This is the body and armour of a 150 g fighting robot, 44 g at most, 150 a year. From its underside (x from the centreline, y rearward, z up) it carries a weapon motor with a 26 mm base centred at y 1.7, z 7.4, leaning 5° forward, with crossed pairs of M3 holes 16 and 19 mm apart, a 28 mm bell and rear leads; two gearmotors 10 mm wide and 12 mm high, shafts at y 35.8, z 9.2, output faces at x ±36.5; and 32.5 × 6.5 mm wheels at x ±46, which need guarding. It also holds a 33 × 16 × 12 mm battery, a 33 × 19 mm board with its corner at (18.2, −4.8, 3.6), a 3 mm locking pin at (14.6, 17.6), and a cover at z 17.6 screwed at (±17.5, −10.1) and (0, 45.7); hits reach 330 N, 18 mm above the motor's base.

Guards, pockets and armour in one light piece suit a filament print, floor down, in tough PETG. I estimate 40 g with four perimeters and 30% infill.

The weapon motor sets the middle. Its base drops 2.4 mm into a 26.3 mm pilot that takes the side hits: 330 N over 18 mm × 1.5 mm, beside the gap for the leads, is about 12 MPa. Four screws come from below through 3.8 mm of pad, with 9.4 mm counterbores for wide washers.

Each gearbox slides outward into a pocket 10.3 mm wide and 12.5 mm high. The extra height allows for sag in the bridged roof.

The battery gets flat walls with 0.3 mm of play a side, at 19° to the centreline. The board rests on rails under two dovetail lips, with a boss for one screw. The pin's socket is bored 2.9 mm and slit, so it grips.

Outside, an upright belt stands between two sloping bands, and guards cover the front and outer side of the wheels. They are 5 mm thick at the belt, but the slopes thin them to 2.8 mm at the foot and only 0.6 mm at the top edge.

The model, in FreeCAD:

```python
"""Tub."""

import FreeCAD as App
import Part
from FreeCAD import Vector
from math import acos, atan2, cos, degrees, hypot, radians, sin

TUB_H = 17.6
BELT_LOW, BELT_HIGH = 5, 12.6  # the upright band of the outer wall
UNDERCUT, SLOPE = 2.2, 4.4  # how far the lower and upper bands lean in
NOSE_X, NOSE_Y = 5.7, -19.6
CHEEK_X, CHEEK_Y = 44, -9.7
GUARD_ROOT_Y, GUARD_X, GUARD_Y = 9, 56, 14
GUARD_WALL = 5
SIDE_X, REAR_Y = 39.4, 43.8
FLOOR = 1.4
BAY_FRONT_Y, BAY_REAR_Y = -7.3, 29
BAY_WIDE_X, BAY_X = 39, 37.4
BAY_STEP_Y = (8, 10.5)
BAY_CHAMFER = 1.8
MOTOR_BAY_X = 28.5
CRADLE_X, CRADLE_H = 12.5, 9
POCKET_PLAY, ROOF_SAG = 0.15, 0.2  # play a side, and more under the bridged roof
POCKET_LEAD = 0.5
SHAFT_HOLE_D = 4.4
RING_R, RING_WALL, RING_GAP = 15, 1.4, 8
SEAT_H, SEAT_PLAY, SEAT_LEAD = 2.4, 0.15, 0.5  # the pilot for the weapon motor's base
PAD_T, COUNTERBORE_D, M3_CLEAR, CLIP_WELL_D = 3.8, 9.4, 3.4, 7.4
AIR_HOLE_D, AIR_MOUTH_D = 4, 6
RAIL_W, RAIL_LAP, OUTER_RAIL_Y = 1.6, 0.6, 13.5  # the board's rails
LIP, LIP_H, LIP_PLAY, FRONT_LIP_L = 0.7, 1.6, 0.15, 4.6  # dovetails over the board's front and outer edges
BOARD_SLIDE = 0.7  # the board goes this far forward and outward under them
RADIO_FLOOR, RADIO_GAP = 1, 0.2  # the floor under the radio's shield, and the air between
INSERT_D = 3
INSERT_BOSS_D = 6.4
KEY_SLOT_W, KEY_SLOT_L = 3, 8  # opening in the floor under the power switch's slider
LOCK_AT, LOCK_BORE, LOCK_BOSS_D, LOCK_TOP, LOCK_SLIT = (14.6, 17.6), 2.9, 5.4, 11, 0.8  # socket for a 3 mm weapon lock pin
NEST_PLAY, NEST_WALL, NEST_FLOOR, NEST_TOP = 0.3, 2, 2.6, 11.6  # the pack's pocket
NEST_NOTCH_W, NEST_NOTCH_Z, SHELF_Y = 6, 9, 14  # the way out for the pack's leads, and the end of the shelf under its spare plug
BOSS_R, BOSS_FOOT = 2.4, 4.5
PILOT_D, PILOT_DEPTH, PILOT_LEAD = 1.7, 9, 0.3
LID_SCREWS = [(17.5, -10.1), (-17.5, -10.1), (0, 45.7)]
WEAPON_LEAN = 5  # the axis leans toward the nose
BAR_TOP_Z = 27
BAR_T = 3
MOTOR_H = 16.7
BASE_R = 13
BASE_HOLES = [(16 / 2, 45), (19 / 2, 135), (16 / 2, 225), (19 / 2, 315)]  # M3 at 16 and 19
BASE_WINDOW_R, BASE_WINDOWS = 9, (180, 270, 0)
AXLE_Y = 35.8
AXLE_Z = 9.2
GEAR_FACE_X = 36.5
N20_W = 10
N20_H = 12
BOARD_X, BOARD_Y, BOARD_W, BOARD_L = 18.2, -4.8, 19, 33
BOARD_T = 0.8
EAR_AT = (-2.8, 28.4)
RADIO_W, RADIO_L, RADIO_T, RADIO_X, ANTENNA_L = 13.2, 16.6, 2.4, 12.2, 5.4  # ESP32-C6-MINI-1
BALANCE_AT = (2.7, 5.9)
SWITCH_AT = (2.7, 16.4)
XH_PITCH = 2.5  # JST XH
PACK_W, PACK_L, PACK_R, PACK_AT, PACK_TURN = 16, 33, 1.5, (-23.4, 10.7), -19
MOTOR = (App.Placement(Vector(0, 0, BAR_TOP_Z), App.Rotation(Vector(1, 0, 0), WEAPON_LEAN))
         * App.Placement(Vector(0, 0, -BAR_T - MOTOR_H), App.Rotation())).toMatrix()
BOARD_Z = RADIO_FLOOR + RADIO_GAP + RADIO_T
PACK = App.Placement(Vector(*PACK_AT, 0), App.Rotation(Vector(0, 0, 1), PACK_TURN)).toMatrix()
BOARD_SCREW = (BOARD_X + EAR_AT[0], BOARD_Y + EAR_AT[1])


def polar(r, angle):
    return r * cos(radians(angle)), r * sin(radians(angle))


def both_sides(half):
    """The left half of an outline, front to rear, closed by its mirror image."""
    return [*half, *((-x, y) for x, y in reversed(half))]


def closed(points):
    return Part.makePolygon([*points, points[0]])


def prism(outline, z, height):
    """An upright solid from (x, y) corners."""
    return Part.Face(closed([Vector(x, y, z) for x, y in outline])).extrude(Vector(0, 0, height))


def rounded_box(w, l, r, z, height):
    """A box centred on the z axis, its upright edges rounded."""
    box = Part.makeBox(w, l, height, Vector(-w / 2, -l / 2, z))
    return box.makeFillet(r, [e for e in box.Edges if e.BoundBox.ZLength > height / 2])


def turned(profile):
    """A solid of revolution about z from (radius, z) corners."""
    face = Part.Face(closed([Vector(r, 0, z) for r, z in profile]))
    return face.revolve(Vector(0, 0, 0), Vector(0, 0, 1), 360)


def armour_section(inward, z):
    """The armour's outline at a height, leaning in everywhere but at the rear."""
    half = [(NOSE_X, NOSE_Y), (CHEEK_X, CHEEK_Y), (CHEEK_X, GUARD_ROOT_Y), (GUARD_X, GUARD_Y), (GUARD_X, REAR_Y)]
    path = [(-NOSE_X, NOSE_Y), *half]
    normals = []
    for (x1, y1), (x2, y2) in zip(path, path[1:]):
        length = hypot(x2 - x1, y2 - y1)
        normals.append(((y1 - y2) / length, (x2 - x1) / length))
    corners = []
    for (x, y), (ux, uy), (vx, vy) in zip(half, normals, normals[1:]):
        k = inward / (1 + ux * vx + uy * vy)
        corners.append((x + k * (ux + vx), y + k * (uy + vy)))
    corners.append((GUARD_X - inward, REAR_Y))
    return closed([Vector(x, y, z) for x, y in both_sides(corners)])


def rear_ear():
    """Outline of the rear screw's boss, and of the lid's ear over it."""
    x, y = LID_SCREWS[2]
    foot_x, foot_y = BOSS_FOOT - x, REAR_Y - y
    angle = degrees(atan2(foot_y, foot_x) + acos(BOSS_R / hypot(foot_x, foot_y)))
    dx, dy = polar(BOSS_R, angle)
    right, left = Vector(x + dx, y + dy, 0), Vector(x - dx, y + dy, 0)
    arc = Part.Arc(right, Vector(x, y + BOSS_R, 0), left).toShape()
    sides = Part.makePolygon([left, Vector(-BOSS_FOOT, REAR_Y, 0), Vector(BOSS_FOOT, REAR_Y, 0), right])
    return Part.Face(Part.Wire([arc, *sides.Edges]))


pocket_w, pocket_h = N20_W + 2 * POCKET_PLAY, N20_H + 2 * POCKET_PLAY + ROOF_SAG
roof = AXLE_Z + N20_H / 2 + POCKET_PLAY + ROOF_SAG
board_top, switch_y = BOARD_Z + BOARD_T, BOARD_Y + SWITCH_AT[1]
nest_w, nest_l = PACK_W + 2 * NEST_PLAY, PACK_L + 2 * NEST_PLAY

# Armour: an upright belt between an undercut and a slope
tub = Part.makeLoft([armour_section(UNDERCUT, 0), armour_section(0, BELT_LOW),
                     armour_section(0, BELT_HIGH), armour_section(SLOPE, TUB_H)], True, True)

# Wheel wells, open above, below and behind
sweep_of_guard = (GUARD_Y - GUARD_ROOT_Y) / (GUARD_X - CHEEK_X)
well = [(x, GUARD_ROOT_Y + (x - CHEEK_X) * sweep_of_guard + GUARD_WALL * hypot(1, sweep_of_guard)) for x in (SIDE_X, GUARD_X - GUARD_WALL)]
wheel_well = prism([*well, (GUARD_X - GUARD_WALL, REAR_Y), (SIDE_X, REAR_Y)], 0, TUB_H)
tub = tub.cut(wheel_well).cut(wheel_well.mirror(Vector(0, 0, 0), Vector(1, 0, 0)))

# Bay for pack and board, its floor chamfered behind the undercut
bay = Part.makeBox(2 * BAY_WIDE_X, BAY_REAR_Y - BAY_FRONT_Y, TUB_H, Vector(-BAY_WIDE_X, BAY_FRONT_Y, FLOOR))
bay = bay.makeChamfer(BAY_CHAMFER, [e for e in bay.Edges
                                    if abs(e.CenterOfMass.z - FLOOR) < 0.01 and e.CenterOfMass.y < BAY_REAR_Y - 1])
step = prism([(BAY_WIDE_X, BAY_STEP_Y[0]), (BAY_WIDE_X, BAY_REAR_Y), (BAY_X, BAY_REAR_Y), (BAY_X, BAY_STEP_Y[1])], 0, TUB_H + FLOOR)
bay = bay.cut(step).cut(step.mirror(Vector(0, 0, 0), Vector(1, 0, 0)))
tub = tub.cut(bay)

# Pocket whose flat walls take the pack's knocks, with a shelf beside it for the spare plug
nest = rounded_box(nest_w + 2 * NEST_WALL, nest_l + 2 * NEST_WALL, NEST_WALL, FLOOR, NEST_TOP - FLOOR).transformed(PACK)
shelf = Part.makeBox(BAY_WIDE_X + PACK_AT[0], SHELF_Y - BAY_FRONT_Y, NEST_TOP - FLOOR, Vector(-BAY_WIDE_X, BAY_FRONT_Y, FLOOR))
tub = tub.fuse(nest.fuse(shelf).removeSplitter()).removeSplitter()
tub = tub.cut(rounded_box(nest_w, nest_l, PACK_R, NEST_FLOOR, TUB_H).transformed(PACK))
notch = Part.makeBox(2 * NEST_NOTCH_W, NEST_NOTCH_W, TUB_H,
                     Vector(nest_w / 2 - NEST_NOTCH_W, nest_l / 2 - NEST_NOTCH_W / 2, NEST_NOTCH_Z))
tub = tub.cut(notch.transformed(PACK))

# Motor bay with a cradle under each can
for x, z in ((MOTOR_BAY_X, CRADLE_H), (CRADLE_X, FLOOR)):
    tub = tub.cut(prism(both_sides([(x, BAY_REAR_Y), (x, AXLE_Y + pocket_w / 2)]), z, TUB_H))

# Covered pockets for the N20 gearboxes, 12 x 10, with a lead-in under the roof
pocket = both_sides([(GEAR_FACE_X, roof - pocket_h), (GEAR_FACE_X, roof), (MOTOR_BAY_X + POCKET_LEAD, roof), (MOTOR_BAY_X, roof + POCKET_LEAD)])
tub = tub.cut(Part.Face(closed([Vector(x, AXLE_Y - pocket_w / 2, z) for x, z in pocket])).extrude(Vector(0, pocket_w, 0)))
tub = tub.cut(Part.makeCylinder(SHAFT_HOLE_D / 2, 2 * SIDE_X, Vector(-SIDE_X, AXLE_Y, AXLE_Z), Vector(1, 0, 0)))
tub = tub.removeSplitter()

# Rails under the board's edges, and the boss for its screw
rail_h = BOARD_Z - FLOOR
rear_l = BAY_REAR_Y - switch_y - KEY_SLOT_L / 2
end_l = BAY_REAR_Y - BOARD_Y - BOARD_L + RAIL_LAP
outer_w = BAY_X - BOARD_X - BOARD_W + RAIL_LAP
rails = [
    Part.makeBox(RAIL_W, BOARD_Y + BALANCE_AT[1] + XH_PITCH - BAY_FRONT_Y, rail_h, Vector(BOARD_X + RAIL_LAP - RAIL_W, BAY_FRONT_Y, FLOOR)),
    Part.makeBox(FRONT_LIP_L, BOARD_Y + RAIL_LAP - BAY_FRONT_Y, rail_h, Vector(BOARD_X, BAY_FRONT_Y, FLOOR)),
    Part.makeBox(RAIL_W, rear_l, rail_h, Vector(BOARD_X + RAIL_LAP - RAIL_W, BAY_REAR_Y - rear_l, FLOOR)),
    Part.makeBox(BAY_X - BOARD_X, end_l, rail_h, Vector(BOARD_X, BAY_REAR_Y - end_l, FLOOR)),
    Part.makeBox(outer_w, BAY_REAR_Y - OUTER_RAIL_Y, rail_h, Vector(BAY_X - outer_w, OUTER_RAIL_Y, FLOOR)),
    Part.makeCylinder(INSERT_BOSS_D / 2, rail_h, Vector(*BOARD_SCREW, FLOOR)),
]
tub = tub.multiFuse(rails).removeSplitter()
tub = tub.cut(Part.makeCylinder(INSERT_D / 2, BOARD_Z, Vector(*BOARD_SCREW, 0)))

# Dovetail lips hold the board down beside the pack's plug and the weapon's
stop_y = BOARD_Y - LIP_PLAY
front_lip = [(BAY_FRONT_Y, BOARD_Z), (stop_y, BOARD_Z), (stop_y, board_top), (stop_y + LIP, board_top + LIP), (stop_y + LIP, board_top + LIP_H),
             (BAY_FRONT_Y, board_top + LIP_H)]
front_lip = Part.Face(closed([Vector(BOARD_X, y, z) for y, z in front_lip])).extrude(Vector(FRONT_LIP_L, 0, 0))
outer_lip = [(BAY_X, board_top), (BAY_X, board_top + LIP_H), (BAY_X - LIP, board_top + LIP_H), (BAY_X - LIP, board_top + LIP)]
outer_lip = Part.Face(closed([Vector(x, OUTER_RAIL_Y, z) for x, z in outer_lip])).extrude(Vector(0, BAY_REAR_Y - OUTER_RAIL_Y, 0))
tub = tub.multiFuse([front_lip, outer_lip]).removeSplitter()

# Well for the radio's shield
tub = tub.cut(Part.makeBox(RADIO_W, RADIO_L - ANTENNA_L + BOARD_SLIDE, FLOOR,
                           Vector(BOARD_X + RADIO_X - BOARD_SLIDE / 2 - RADIO_W / 2, BOARD_Y + ANTENNA_L, RADIO_FLOOR)))

# A key works the power switch from below, with the tub between hand and bar
key_slot = rounded_box(KEY_SLOT_W, KEY_SLOT_L, 1, 0, FLOOR)
tub = tub.cut(key_slot.translated(Vector(BOARD_X - KEY_SLOT_W / 2 + 0.4, switch_y, 0)))

# Weapon lock: outside the arena a 3 x 32 pin stands through the lid's opening in the bar's path, gripped by this slit socket
lock_x, lock_y = LOCK_AT
lock_h = LOCK_TOP - FLOOR
lock = Part.makeCylinder(LOCK_BOSS_D / 2, lock_h, Vector(lock_x, lock_y, FLOOR))
lock = lock.cut(Part.makeBox(LOCK_BOSS_D, LOCK_SLIT, lock_h, Vector(lock_x - LOCK_BOSS_D, lock_y - LOCK_SLIT / 2, FLOOR)))
lock = lock.cut(Part.makeCylinder(LOCK_BORE / 2, lock_h, Vector(lock_x, lock_y, FLOOR)))
tub = tub.fuse(lock).removeSplitter()
tub = tub.cut(Part.makeCone(LOCK_BORE / 2, LOCK_BORE / 2 + PILOT_LEAD, 2 * PILOT_LEAD, Vector(lock_x, lock_y, LOCK_TOP - 2 * PILOT_LEAD)))

# Ring wall and leaning pad for the weapon motor, with a gap for its leads
ring = Part.makeCylinder(RING_R + RING_WALL, 2 * TUB_H, Vector(0, 0, -TUB_H)).transformed(MOTOR)
ring = ring.common(Part.makeBox(2 * BAY_X, BAY_REAR_Y - BAY_FRONT_Y, TUB_H - FLOOR, Vector(-BAY_X, BAY_FRONT_Y, FLOOR)))
tub = tub.fuse(ring).removeSplitter()
tub = tub.cut(Part.makeBox(RING_GAP, RING_R + 2 * RING_WALL, TUB_H, Vector(-RING_GAP / 2, 0, 0)).transformed(MOTOR))

# The ring narrows at its foot to a pilot, which locates the motor's base and takes the hits' shear
seat_r = BASE_R + SEAT_PLAY
seat = turned([(0, 0), (seat_r, 0), (seat_r, SEAT_H - SEAT_LEAD), (seat_r + SEAT_LEAD, SEAT_H), (RING_R, SEAT_H), (RING_R, TUB_H), (0, TUB_H)])
tub = tub.cut(seat.transformed(MOTOR))

# Well for the shaft's clip, and the motor's screws and washers sunk from below
holes = [Part.makeCylinder(CLIP_WELL_D / 2, 1, Vector(0, 0, -1))]
for hole in BASE_HOLES:
    x, y = polar(*hole)
    holes.append(Part.makeCylinder(M3_CLEAR / 2, PAD_T, Vector(x, y, -PAD_T)))
    holes.append(Part.makeCylinder(COUNTERBORE_D / 2, TUB_H, Vector(x, y, -PAD_T - TUB_H)))
# Air for the windings: the bell draws it up through the base's windows
for a in BASE_WINDOWS:
    x, y = polar(BASE_WINDOW_R, a)
    holes.append(Part.makeCylinder(AIR_HOLE_D / 2, PAD_T, Vector(x, y, -PAD_T)))
    holes.append(Part.makeCylinder(AIR_MOUTH_D / 2, TUB_H, Vector(x, y, -PAD_T - TUB_H)))
for hole in holes:
    tub = tub.cut(hole.transformed(MOTOR))

# Lid screws
tub = tub.fuse(rear_ear().extrude(Vector(0, 0, TUB_H))).removeSplitter()
for x, y in LID_SCREWS:
    tub = tub.cut(Part.makeCylinder(PILOT_D / 2, PILOT_DEPTH, Vector(x, y, TUB_H - PILOT_DEPTH)))
    tub = tub.cut(Part.makeCone(PILOT_D / 2, PILOT_D / 2 + PILOT_LEAD, 2 * PILOT_LEAD, Vector(x, y, TUB_H - 2 * PILOT_LEAD)))

result = tub.removeSplitter()
Part.show(result)
```
